The face of a reception robot is a dark pane with an 8-inch display glowing through it. It fills an opening in the front of a rounded head, 300 mm wide, and must continue the head's curve in both directions. The opening is about 280 mm wide and 169 high, a rectangle with very full corners, centred on the head's middle, where the head's upper and lower shells meet in a level seam. A frame behind it offers a ledge all round, reaching 7 mm in from the opening's edge and lying 3.2 to 3.4 mm under the head's outer skin, measured square to it. A camera barrel of 8 mm looks out on the middle line, 65 mm above the centre. The display's face is some 20 mm behind the pane. It is wiped daily and touched by visitors, but carries no other load. 200 a year.

The display must show through while the parts behind it stay hidden, so I choose tinted polycarbonate, which also bears knocks. Bare polycarbonate scratches under a daily wipe, though, so the front gets a clear hard coat, 5 to 10 µm thick, sprayed on after moulding and cured under ultraviolet light. The back is masked and stays bare, so that the adhesive grips the polycarbonate itself. So thin a coat changes neither the fit nor the mould. The double curve has to meet the head all round. A mould gives that edge directly, where a formed sheet would need trimming in three dimensions.

The pane is 2.8 mm thick in the middle and 3.0 to 3.25 mm over the ledge, because its inner skin is the outer one drawn in by 2.8 mm along each axis. The ledge is drawn in by 2.95 mm in the same way, which leaves about 0.17 mm for adhesive and brings the pane flush. Round the edge there is a gap of 0.3 mm, and the outline has 1 degree of draft toward the front.

At the sides the head curves away steeply, and an edge cut straight back would run out thin. The inner edge is therefore trimmed nearly square to the skin, with a blunt land of 0.8 mm.

The camera's hole is 8.8 mm, so the barrel looks through free air and not through tinted plastic. The gate would mark the face, so it sits on a small tab behind the pane, 2.2 x 8 mm, near one side and clear of the ledge.

The model, in CadQuery:

```python
"""Visor."""

import math
import cadquery as cq

HEAD_A = 150
HEAD_C = 113
HEAD_FRONT = 91
HEAD_BACK = 125
HEAD_Z = 1387
HEAD_WALL = 2.8
HEAD_N, VISOR_A, VISOR_C, VISOR_N, VISOR_GAP, EYE_Z, EYE_D = 2.8, 140, 85, 3, 0.3, 1452, 8
SHUT_OFF = 3  # degrees by which the opening's sides lean inward, up and down from the head's seam, so that the moulds of the head's two shells can shut off there; the visor follows
VISOR_GATE_X, VISOR_GATE_Y, VISOR_GATE = 128, -46, (2.2, 8)  # the end of the visor's gate tab, and its section
VISOR_LAND = 0.8


def sin(a): return math.sin(math.radians(a))


def cos(a): return math.cos(math.radians(a))


def tan(a): return math.tan(math.radians(a))


def head_ring(turn, inset, blend=0):
    """A level section of the head: a full pebble in front, rounder behind, with draft from the seam; blend rounds that ridge off."""
    rise = abs(sin(turn)) ** (2 / HEAD_N)
    size, z = cos(turn) ** (2 / HEAD_N) - 0.015 * math.hypot(rise, blend), math.copysign(rise, turn) * (HEAD_C - inset)
    halves = []
    for way, depth, n in ((-1, HEAD_FRONT, 3), (1, HEAD_BACK, 2.2)):
        reach = lambda a: size * (abs(cos(a)) ** n + abs(sin(a)) ** n) ** (-1 / n)
        halves.append([cq.Vector((HEAD_A - inset) * reach(a) * cos(a) * way, (depth - inset) * reach(a) * sin(a) * way, z) for a in range(0, 180, 10)])
    points = halves[1][9:] + halves[0] + halves[1][:9]
    return cq.Wire.assembleEdges([cq.Edge.makeSpline(points, periodic=True, parameters=list(range(37)))])


HEAD_TURNS = (0, 2.5, 7, 13, 20, 28, 37, 46, 55, 64, 72, 78.5, 83.5, 87)


def face_body(inset=0):
    """Both halves in one smooth skin, for the visor."""
    return cq.Solid.makeLoft([head_ring(a, inset, 0.1) for a in sorted({way * a for a in HEAD_TURNS[:10] for way in (-1, 1)})])


def visor_point(turn, y, play):
    """On the outline of the face's opening, which has draft toward the front."""
    a, c = (size - play + (y + 48) * tan(1) for size in (VISOR_A, VISOR_C))
    reach = (abs(cos(turn)) ** VISOR_N + abs(sin(turn)) ** VISOR_N) ** (-1 / VISOR_N)
    return cq.Vector(a * reach * cos(turn), y, c * reach * sin(turn))


def visor_prism(play=0):
    """The face's opening."""
    def outline(y):
        points = [visor_point(turn, y, play) for turn in range(10, 180, 10)]
        half = points[0].x + points[0].z * tan(SHUT_OFF)
        arch = cq.Edge.makeSpline(
            [cq.Vector(half, y, 0), *points, cq.Vector(-half, y, 0)],
            tangents=[cq.Vector(-sin(SHUT_OFF), 0, way * cos(SHUT_OFF)) for way in (1, -1)],
            scale=False,
        )
        return cq.Wire.assembleEdges([arch, arch.rotate(cq.Vector(0, 0, 0), cq.Vector(0, 1, 0), 180)])
    return cq.Solid.makeLoft([outline(-110), outline(-20)], True)


def face_cone(play):
    """Rays from the head's middle through the opening's outline on the inner skin; they cross the wall nearly square."""
    skin = face_body(HEAD_WALL)

    def on_skin(turn):
        def hit(y):
            p = visor_point(turn, y, play)
            ray = cq.Edge.makeLine(cq.Vector(p.x, -110, p.z), cq.Vector(p.x, 0, p.z))
            return min((v.Center() for v in ray.intersect(skin).Vertices()), key=lambda q: q.y)
        return hit(hit(-HEAD_FRONT).y)
    points = [on_skin(turn) for turn in range(-90, 270, 5)]
    return cq.Solid.makeLoft(
        [cq.Wire.assembleEdges([cq.Edge.makeSpline([p * (y / p.y) for p in points], periodic=True)]) for y in (-110, -20)],
        True,
    )


def eye_way():
    return cq.Workplane("XZ", origin=(0, -50, EYE_Z - HEAD_Z)).circle(EYE_D / 2 + 0.4).extrude(60)


def visor_tab():
    """Takes the gate, behind the visor and clear of its frame."""
    return (
        cq.Workplane("XZ", origin=(VISOR_GATE_X, VISOR_GATE_Y, 0))
        .placeSketch(cq.Sketch().rect(*VISOR_GATE).vertices().fillet(0.5))
        .extrude(20, taper=-0.6)
        .intersect(cq.Workplane(obj=face_body(HEAD_WALL / 2)))
    )


# The clear hard coat on the front, at most 0.01 thick, is not drawn.
result = (
    cq.Workplane(obj=face_body())
    .intersect(cq.Workplane(obj=visor_prism(VISOR_GAP)))
    .cut(cq.Workplane(obj=face_body(HEAD_WALL)))
    .intersect(cq.Workplane(obj=face_cone(VISOR_GAP + VISOR_LAND)))
    .cut(eye_way())
    .union(visor_tab())
)
```
